On the left hip of a seated figure there is a gap between the pelvis shell and a round hip disc. Close it with a white piece that looks like part of the pelvis.

Datum: the hip axis, 100 mm above the cabinet's top, pointing outboard and turned 24° forward. The pelvis is 3 mm thick. Its opening is an arch about that axis, 66 mm in radius, with straight sides down to the cabinet. At the rear, where the pelvis curves away, the opening stops at a plane square to the axis, 100 mm inboard of the disc's back. The disc's flat back is square to the axis, about 50 mm out from the pelvis as measured along it. The two must not touch.

Inside stands a steel bracket, 72 mm wide and 36 mm high above the axis. At the front, stay under the pelvis's top, which falls from 180 to 104 mm above the cabinet within 37 mm. The piece carries only itself and an occasional knock. We need 12 a year, indoors.

The piece must meet a curved shell on one side and a skewed flat on the other, so every edge is a different curve. Resin printing gives that directly; 12 a year would not pay for a mould. It is bonded, filled and painted with the pelvis.

The section is an arch of 68 mm outer and 64 mm inner radius, open below, so it clears the bracket by 28 mm. Of its 4 mm wall, the outer part ends on the pelvis's surface as a shoulder. The inner 1.8 mm runs on as a tongue through the opening. The tongue's outer radius is 65.8 mm in a 66 mm opening, which leaves 0.2 mm for adhesive, and it locates the arch without a jig. At the rear the pelvis curves away before the arch's side can reach it. There a 4 mm end wall, square to the axis and with the same shoulder and tongue, closes the arch.

The outer end is cut square to the hip axis, 1 mm short of the disc. The upper front corner is trimmed to the slope of the pelvis's top.

CAD program (FreeCAD, mm):

```python
"""Hip arch left. z is up from the cabinet's top, and y points outboard along the hip axis, which lies at x = -110, z = 100; the disc's back is at y = 155.1."""

import math
import FreeCAD as App
import Part
from FreeCAD import Vector

SIDES = (-1, 1)
PZ = Vector(0, 0, 1)
GLUE = 0.2
CAB_TOP = 515
HIP, HIP_TOE = (-26, 212, CAB_TOP + 100), 24
DISC_BACK = -28
PELVIS = [(0, -178, 92, 150, 2.8), (90, -165, 92, 142, 2.8), (165, -146, 92, 128, 2.9), (245, -112, 92, 113, 3)]
PELVIS_TOP = [(-200, 242), (-5, 239, 3), (-7, 180, 8), (30, 104, 12), (110, 100)]
HIP_BOSS_R = 68


def across(points, y0, y1):
    """An outline in x, z between two values of y, through corners (x, z) or (x, z, radius)."""
    spots, edges, turns = [Vector(p[0], y0, p[1]) for p in points], [], []
    for k, (p, here) in enumerate(zip(points, spots)):
        back = (spots[k - 1] - here).normalize()
        on = (spots[(k + 1) % len(spots)] - here).normalize()
        r, half = p[2] if len(p) > 2 else 0, math.acos(max(-1, back.dot(on))) / 2
        reach = r / math.tan(half)
        middle = here + (back + on).normalize() * (r / math.sin(half) - r) if r else None
        turns.append((here + back * reach, middle, here + on * reach))
    for k, (first, middle, last) in enumerate(turns):
        if (turns[k - 1][2] - first).Length > 1e-6:
            edges.append(Part.LineSegment(turns[k - 1][2], first).toShape())
        if middle is not None:
            edges.append(Part.Arc(first, middle, last).toShape())
    return Part.Face(Part.Wire(edges)).extrude(Vector(0, y1 - y0, 0))


def spline(points, first, last):
    """A cubic spline through points at parameters 0, 1, 2..., with these exact end tangents."""
    poles = [points[0], points[0] + first / 3, *points[1:-1], points[-1] - last / 3, points[-1]]
    end = len(poles) - 3
    # the poles between the ends settle where the curve meets every point
    for _ in range(40):
        for j in range(2, end + 1):
            a, c = 3 if j == 2 else 2, 3 if j == end else 2
            poles[j] = (points[j - 1] * 12 - poles[j - 1] * a - poles[j + 1] * c) / (12 - a - c)
    curve = Part.BSplineCurve()
    mults = [4] + [1] * (len(points) - 2) + [4]
    curve.buildFromPolesMultsKnots(poles, mults, [float(k) for k in range(len(points))], False, 3)
    return curve.toShape()


def section(z, low, high, half, n):
    """A superellipse across Z: n is 2 for an ellipse, 3 for a full one."""
    edges = []
    for way in SIDES:
        turns = [k * math.pi / 400 for k in range(401)]
        rise = [abs(math.sin(t)) ** (2 / n) if 0 < k < 400 else 0 for k, t in enumerate(turns)]
        fine = [Vector((low + high + way * (high - low) * r) / 2, half * math.copysign(abs(math.cos(t)) ** (2 / n), math.cos(t)), z) for t, r in zip(turns, rise)]
        run = [0]
        for a, b in zip(fine, fine[1:]):
            run.append(run[-1] + (b - a).Length)
        points = [fine[0]]
        for k in range(1, 12):
            s = run[-1] * k / 12
            i = sum(r <= s for r in run) - 1
            points.append(fine[i] + (fine[i + 1] - fine[i]) * ((s - run[i]) / (run[i + 1] - run[i])))
        points.append(fine[-1])
        tangent = Vector(way * run[-1] / 12, 0, 0)
        edges.append(spline(points, tangent, tangent * -1))
    return Part.Wire(edges)


def even(rows):
    """Rows at even steps, on curves that pass through the given ones and never overshoot them."""
    steps = [math.hypot(b[0] - a[0], max(abs(v - u) for u, v in zip(a[1:4], b[1:4]))) for a, b in zip(rows, rows[1:])]
    rates = [[(v - u) / h for u, v in zip(a, b)] for a, b, h in zip(rows, rows[1:], steps)]
    slopes = [rates[0], *([2 * p * q / (p + q) if p * q > 0 else 0 for p, q in zip(a, b)] for a, b in zip(rates, rates[1:])), rates[-1]]
    out, count = [], min(5 * len(rows) // 2, 24)
    for i in range(count):
        s, k = i * sum(steps) / (count - 1), 0
        while k < len(steps) - 1 and s > steps[k]:
            s, k = s - steps[k], k + 1
        t, h = s / steps[k], steps[k]
        out.append([(1 + 2 * t) * (1 - t) ** 2 * a + t * (1 - t) ** 2 * h * p + t * t * (3 - 2 * t) * b + t * t * (t - 1) * h * q for a, b, p, q in zip(rows[k], rows[k + 1], slopes[k], slopes[k + 1])])
    return out


def body(rows, wall):
    """The room inside a smooth solid through rows (z, low, high, half width, fullness), which runs past its open ends."""
    def slope(k, i):
        a, b = rows[max(k - 1, 0)], rows[min(k + 1, len(rows) - 1)]
        return math.hypot(1, (b[i] - a[i]) / (b[0] - a[0]))
    room = [(r[0], r[1] + wall * slope(k, 1), r[2] - wall * slope(k, 2), r[3] - wall * slope(k, 3), r[4]) for k, r in enumerate(rows)]
    room[0] = (room[0][0] - 1, *room[0][1:])
    room[-1] = (room[-1][0] + 1, *room[-1][1:])
    return Part.makeLoft([section(*r) for r in even(room)], True, False, False, 8)


def hip_boss(radius, back, start=-130):
    """An arch behind the left hip disc, open below."""
    boss = across([(-radius, -150), (radius, -150), (radius, radius, radius), (-radius, radius, radius)], start, back)
    hip_place = App.Placement(Vector(HIP[0], HIP[1], HIP[2] - CAB_TOP), App.Rotation(PZ, -HIP_TOE))
    return boss.transformed(hip_place.toMatrix())


def under_pelvis_top():
    return across([*PELVIS_TOP, (110, 0), (-200, 0)], 0, 250)


def make_hip_arch_left():
    """The inner half of its wall runs on as a tongue into the pelvis."""
    arch = hip_boss(HIP_BOSS_R, DISC_BACK - 1).common(under_pelvis_top())
    arch = arch.cut(hip_boss(HIP_BOSS_R - 4, 0, -126))
    arch = arch.cut(body(PELVIS, -0.1).cut(hip_boss(HIP_BOSS_R - 2 - GLUE, 0, GLUE - 128)))
    arch = arch.cut(body(PELVIS, 6)).removeSplitter()
    # turned about z, so that it lies inside the printer's vat
    return arch.rotated(Vector(0, 0, 0), PZ, HIP_TOE)


result = make_hip_arch_left()
Part.show(result)
```
